- Closes the top of a small tracked robot's electrical bay, and comes off for access to fuses and relays.
- Datum: the front ends of two side walls, on the robot's centre line. The walls are 8 mm thick with 288 mm between them.
- Each wall has M3 threads, 6 mm deep, in its top edge: 148 mm from the centre line, 43 and 141 mm behind the datum.
- A 3 mm front plate stands ahead of the wall ends, and its top edge is level with theirs.
- The fixed rear deck begins 181.5 mm behind the datum.
- Turning wheels start 157 mm either side of the centre line.
- The tallest unit below leaves 28 mm free under the wall tops.
- People lean on it: allow 200 N from one hand in the middle.
- Dry rooms; 30 a year.

The hand load decides the thickness. Treated as a beam 183.5 mm wide over the 288 mm span, a 3 mm plate of 5052 sees 200 x 288 / 4 = 14,400 N mm, or 52 MPa, and sinks about 3.4 mm. A 2 mm plate would sink nearly 12 mm and feel loose, though it would still miss the units below.

It stays a flat laser-cut blank, 183.5 x 304 mm. The front edge is flush with the front plate, the sides are flush with the walls and 5 mm clear of the wheels, and a 1 mm seam is left at the rear deck. Corners are rounded to 1.5 mm. Four 3.4 mm holes take M3 screws into the wall edges, so one hex key opens the bay.

The part in CadQuery (millimetres):

```python
"""Front lid. The front looks toward -x. The origin lies midway along the 498 mm side walls, so the datum is at x = -249; z = 0 is the underside, on the wall tops."""

import cadquery as cq

PLATE = 3  # deck and side plates
SEAM = 0.5  # from each edge to the middle of an open seam
CLEAR = {2: 2.4, 2.5: 2.9, 3: 3.4, 4: 4.5, 5: 5.5, 6: 6.6}


def pm(*sizes):
    """Each size with both signs."""
    return [s * v for v in sizes for s in (-1, 1)]


WALL_L = 498
WALL_T = 8
WALL_Y = 144
DECK_L, DECK_W = WALL_L + 2 * PLATE, 2 * (WALL_Y + WALL_T)
DECK_SEAM = -68
DECK_SCREWS = [(x, y) for x in pm(50, 108, 206) for y in pm(WALL_Y + WALL_T / 2)]


def deck_plate(start, end):
    return (
        cq.Workplane("XY", origin=(start, 0, 0))
        .box(end - start, DECK_W, PLATE, centered=(False, True, False))
        .edges("|Z")
        .fillet(1.5)
        .faces(">Z")
        .workplane(origin=(0, 0, PLATE))
        .pushPoints([p for p in DECK_SCREWS if start < p[0] < end])
        .hole(CLEAR[3])
    )


lid = deck_plate(-DECK_L / 2, DECK_SEAM - SEAM)

result = lid
```
